Datum: the joint drive's mounting face; z toward the output.

- Shields a cable bundle, about 11 mm thick, from a hollow motor shaft that spins round it at up to 3,500 rpm in a robot's joint.
- Shaft: 20 mm bore, from z -68.5 to 45.
- Between shaft and hub, the gear's output flange: 18.4 mm bore from z 46 to 54. It turns with the hub.
- Behind the shaft a fixed circuit board with a 20 mm bore ends at z -73.6.
- Held by the torque sensor's hub: 18 mm bore from z 56 to 71, flat face at 71. The hub turns slowly with the link, up to 180° each way.
- Two 2.1 mm sensor leads enter over the mouth at the hub. A ring with a 45° cone clamps them there.
- On the hub's face that ring's two ears begin 12.55 mm from the axis, its screw heads 16.25 mm, and the hub's own screw heads 21.5 mm.
- 40 a year.

Cables twist and rub inside this tube, and a shaft runs close outside it. Acetal slides well, does not cut insulation and turns cleanly, so I turn it from bar.

The tube is 18 mm outside with a 15 mm bore. That leaves 1 mm all round to the shaft, 0.2 mm to the gear's output flange, which turns with the tube, and room for the bundle with the leads beside it. It reaches back to z = -75, 1.4 mm past the board, so the wires meet no sharp rim.

It is held at the hub alone. There the outside grows to 18.08 mm for a light press fit over 15 mm. A head 24.5 mm across stops on the hub's face, 0.3 mm inside the clamping ring's ears.

The mouth flares at 45° to match the clamping ring, so the leads are squeezed over a length and not on an edge. A 6 mm radius leads them from the flare into the bore. Both rims at the far end are chamfered.

The part in build123d (millimetres):

```python
"""Guide tube 40."""

from math import acos, radians, sin, tan
from types import SimpleNamespace
from build123d import *

SHIELD_T, BRAKE_SPIGOT, WAVE_Z, HUB_LEN, SEAL_W = 8, 1.5, 5, 5, 4


def drive_size(**sizes):
    """One size of joint drive. Its z runs from the face that it is bolted to toward the output."""
    s = SimpleNamespace(**sizes)
    s.barrel_end = -s.stator_len - 9
    s.shield_end = s.barrel_end - SHIELD_T
    s.brake_end = s.shield_end - s.brake_len
    s.gear_end = s.flange + s.gear_len
    s.face = s.gear_end + s.sensor_len
    s.ear_circle = (s.barrel + s.stator) / 2
    s.pilot = s.output + 2
    s.tube = s.shaft_bore - 2
    s.journal = s.shaft + 0.01  # k5
    s.stub = s.shaft - 1  # both ends of the rotor shaft: the bearings pass over them freely
    s.rear_bearing = s.shield_end + BRAKE_SPIGOT
    s.abutment = s.bearing - 3  # bore of the two shoulders that clamp the rear bearing's outer ring
    s.hub_end = s.flange + WAVE_Z + s.wave_len + HUB_LEN
    s.cup_floor = s.gear_end - s.cup
    s.nose = s.inner_seal[0] - 0.1  # h11: the shaft's end, which runs in the flexspline's seal
    s.tip = s.cup_floor + SEAL_W - 1
    s.o_ring = s.pilot + 6
    s.cable_bore = s.tube - 3
    s.waist = (s.hub + s.rim) / 4
    s.rated = min(int(s.torque * s.ratio * 0.75), s.limits[1])  # what the motor gives, or what the gear bears
    return s


BIG = drive_size(size=40, kind="short-cup", limits=(206, 316, 453), torque=2.9, ratio=160,
                 gear=142, gear_body=122, gear_flange=42, gear_len=50, cup=16, case=(132, 12, 5, 60), output=100, wave_len=12, race=111, tilt=580,
                 boss=142, flange=8, barrel=110, stator=94, stator_len=30, rotor=58, shaft=25, shaft_bore=20, bearing=37, seal=32, inner_seal=(22, 28),
                 brake=70, brake_len=16, ear_screw=4, ring=14,
                 sensor=124, sensor_len=16, hub=72, rim=92, spigot=40, spoke=6, hub_bolts=(56, 8, 8, 25), rim_bolts=(108, 6, 8, 25), dowel=(8, 20, 9), web=10)
RIM_RISE = 3
MOUTH = SimpleNamespace(wide=4.5, corner=0.3, slope=45, bend=6, lead=2.1, gap=1.8, under=2.3, top=8, ear=4.5, screws=11)
ENCODER_LEN = 9


def polygon(points):
    """A flat face through the corners; a third number rounds that corner, or chamfers it if negative."""
    corners, edges = [], []
    for a, b, c in zip(points[-1:] + points[:-1], points, points[1:] + points[:1]):
        p, r = Vector(*b[:2]), b[2] if len(b) > 2 else 0
        u, v = (Vector(*a[:2]) - p).normalized(), (Vector(*c[:2]) - p).normalized()
        half = acos(max(-1, u.dot(v))) / 2
        back = r / tan(half) if r > 0 else -r
        corners.append((p + u * back, p + (u + v).normalized() * (r / sin(half) - r) if r > 0 else None, p + v * back))
    for (start, crown, end), following in zip(corners, corners[1:] + corners[:1]):
        if (end - start).length > 1e-6:
            edges.append(Edge.make_line(start, end) if crown is None else Edge.make_three_point_arc(start, crown, end))
        if (following[0] - end).length > 1e-6:
            edges.append(Edge.make_line(end, following[0]))
    face = Face(Wire(edges))
    return face if face.normal_at().Z > 0 else -face


def turned(profile, plane=Plane.XY, mode=Mode.ADD):
    """Revolves corners (diameter, z, edge) about the plane's normal."""
    face = plane.location * Plane.XZ.location * polygon([(p[0] / 2, *p[1:]) for p in profile])
    revolve(face, Axis(plane.origin, plane.z_dir), mode=mode)


def flare(out):
    """The height of the guide tube's flare, so far outside its bore."""
    return MOUTH.corner + out * tan(radians(MOUTH.slope))


def guide_tube_profile(s):
    """It is pushed into the sensor up to its flared head, which the lead clamp holds down."""
    end, seat, floor, head = s.brake_end - ENCODER_LEN - 3, s.gear_end - 2, s.face - RIM_RISE, s.cable_bore + 2 * MOUTH.wide
    return [(s.cable_bore, end, -0.4), (s.tube, end, -0.4), (s.tube, seat - 1), (s.tube + 0.08, seat), (s.tube + 0.08, floor), (head + 0.5, floor),
            (head + 0.5, floor + flare(MOUTH.wide)), (head, floor + flare(MOUTH.wide)), (s.cable_bore, floor + MOUTH.corner, MOUTH.bend)]


s = BIG

with BuildPart() as p:
    turned(guide_tube_profile(s))

result = p.part
```
